Requirements for the lower part of a show robot's vest, which passes between the legs from the back of the waist to the front:
- It hides the seam of the trousers, whose halves end 12 mm each side of the centre line.
- Datum: the axis of the rope eye on the underside of the body's floor plate; Y forward, Z up.
- The upper vest ends at Z 202, 144 mm wide, at Y -181 behind and Y 149 in front. A touch fastener on the belt holds the front end.
- The back shell has two M4 threads on the centre line, at Y -171, Z 146 and Z 168.
- A 24 mm power stem at Y -34 reaches down to Z -50; its plug must stay within reach.
- An 18 mm laser sensor at Y -67, with its face at Z -14, looks straight down.
- A 4 mm rope leaves the eye at Z -37 and leans forward by up to 35°.

Background: it is used indoors and carries no load. Three are needed a year.

One band does the whole run: 144 mm wide at the waist, narrowing to 36 mm between the legs, where it still laps each trouser edge by 6 mm. PA12 powder printing gives this double curve without a mould. The part lies on its side in the printer so that the layers follow the band; then it is painted.

The three openings lie in line along the centre:
- 28 mm for the power stem, 2 mm clear all round, with about 8 mm of band left on each side.
- 18 mm for the laser's beam; the sensor itself stays inside.
- A slot of 14 x 39 mm for the rope. It leaves 5 mm on each side of the rope, and most of its length lies forward of the eye, where the rope leans.

Two 16 mm bosses reach the back shell. Their screw heads sit in counterbores, 5 mm from the shell.

The model, in FreeCAD:

```python
"""Vest skirt.

The solid's origin is the middle of the waist: the brief's datum lies at Y -104, Z -207 from it. In the constants below, the same datum is Y -184, Z 1198.
"""

import math
import FreeCAD as App
import Part
from FreeCAD import Vector

CLEAR = {3: 3.4, 4: 4.5, 5: 5.5, 6: 6.6, 8: 9, 10: 11, 12: 13.5}
WAIST_Z = 1405  # middle of the frame
LIMB_Y = -80  # plane in which the limbs swing
PLATE_T = 10
PLATE_Z = 197
FLOOR_Z = WAIST_Z - PLATE_Z - PLATE_T
LOW_EYE_Y = -184
INLET_Y = -218
STEM_D = 24
RANGER_Y = -251
RANGER_D = 18
SHELL_Y = -355
VEST_T = 2.5
VEST_SEAM = 1400
VEST_BACK = -365
VEST_FRONT = -35
SKIRT_SCREWS = [(0, 1344), (0, 1366)]
ROPE_SLOT, ROPE_SWAY = 14, 25  # width of the rope's slot, and how far the centres of its round ends lie apart, for the rope's lean forward
SKIRT_ROWS = [(VEST_BACK, VEST_SEAM, 72, 3), (VEST_BACK, 1340, 62, 1), (-360, 1300, 52, 0), (-336, 1252, 38, 0), (-296, 1204, 26, 0), (-240, 1167, 23, 0), (-160, 1145, 20, 0),
              (-85, 1137, 18, 0), (-50, 1141, 18, 0), (-37, 1168, 20, 0), (VEST_FRONT, 1230, 34, 0), (VEST_FRONT, 1320, 56, 0), (VEST_FRONT, VEST_SEAM, 72, 0)]
VEST_BOSS = 5


def eased(rows, count, measure):
    """Rows at even steps, on curves through the given ones that never overshoot them. measure: the columns that are lengths."""
    steps = [math.sqrt(sum((b[i] - a[i]) ** 2 for i in measure)) for a, b in zip(rows, rows[1:])]
    rates = [[(v - u) / h for u, v in zip(a, b)] for a, b, h in zip(rows, rows[1:], steps)]
    slopes = [rates[0], *([2 * p * q / (p + q) if p * q > 0 else 0 for p, q in zip(a, b)] for a, b in zip(rates, rates[1:])), rates[-1]]
    starts, out = [0], []
    for h in steps:
        starts.append(starts[-1] + h)
    for i in range(count):
        s = starts[-1] * i / (count - 1)
        k = min(sum(1 for start in starts if start <= s), len(steps)) - 1
        t, h = (s - starts[k]) / steps[k], steps[k]
        out.append([(1 + 2 * t) * (1 - t) ** 2 * a + t * (1 - t) ** 2 * h * p + t * t * (3 - 2 * t) * b + t * t * (t - 1) * h * q for a, b, p, q in zip(rows[k], rows[k + 1], slopes[k], slopes[k + 1])])
    return out


def curve(points):
    spline = Part.BSplineCurve()
    spline.interpolate(Points=points, Parameters=[float(i) for i in range(len(points))])
    return spline.toShape()


def line(a, b):
    return Part.LineSegment(a, b).toShape()


def skin(inner, outer):
    """A thin solid between two nets of points."""
    wires = [Part.Wire([curve(a), line(a[-1], b[-1]), curve(b[::-1]), line(b[0], a[0])]) for a, b in zip(inner, outer)]
    return Part.makeLoft(wires, True, False, False, 8)  # solid, smooth, open, up to degree 8


def vest_band(rows, over):
    """A band from the back round to the front, over the shoulders (1) or under the seat (-1), about the middle of the waist."""
    rows, inner, outer = eased(rows, 60, range(2)), [], []
    for k, (y, z, half, curl) in enumerate(rows):
        a, b = rows[max(k - 1, 0)], rows[min(k + 1, len(rows) - 1)]
        out = Vector(0, a[1] - b[1], b[0] - a[0]).normalize() * over
        points = [Vector(half * j / 4, y - LIMB_Y, z - WAIST_Z) - out * (curl * (j / 4) ** 4) for j in range(-4, 5)]
        inner.append(points)
        outer.append([p + out * VEST_T for p in points])
    return skin(inner, outer)


def vest_bosses(band, screws):
    """They are screwed to the back shells"""
    back = Vector(0, -1, 0)
    seats = [Vector(x, SHELL_Y - LIMB_Y, z - WAIST_Z) for x, z in screws]
    bosses = [Part.makeCylinder(8, SHELL_Y - VEST_BACK + 1, p, back) for p in seats]
    holes = [Part.makeCylinder(CLEAR[4] / 2, 20, p, back) for p in seats]
    heads = [Part.makeCylinder(4.5, 20, p + back * VEST_BOSS, back) for p in seats]
    band = band.fuse(bosses)
    return band.cut(holes).cut(heads)


def slot(width, sway, y, z):
    """A slot's face, long in Y, about the given middle."""
    r, low, high = width / 2, y - sway / 2, y + sway / 2
    return Part.Face(Part.Wire([
        line(Vector(r, low, z), Vector(r, high, z)),
        Part.Arc(Vector(r, high, z), Vector(0, high + r, z), Vector(-r, high, z)).toShape(),
        line(Vector(-r, high, z), Vector(-r, low, z)),
        Part.Arc(Vector(-r, low, z), Vector(0, low - r, z), Vector(r, low, z)).toShape(),
    ]))


skirt = vest_band(SKIRT_ROWS, -1)
skirt = vest_bosses(skirt, SKIRT_SCREWS)
for y, d in ((INLET_Y, STEM_D + 4), (RANGER_Y, RANGER_D)):
    skirt = skirt.cut(Part.makeCylinder(d / 2, 100, Vector(0, y - LIMB_Y, FLOOR_Z - WAIST_Z), Vector(0, 0, -1)))
rope = slot(ROPE_SLOT, ROPE_SWAY, LOW_EYE_Y + ROPE_SWAY / 2 - LIMB_Y, FLOOR_Z - WAIST_Z)
skirt = skirt.cut(rope.extrude(Vector(0, 0, -100)))

result = skirt
Part.show(result)
```
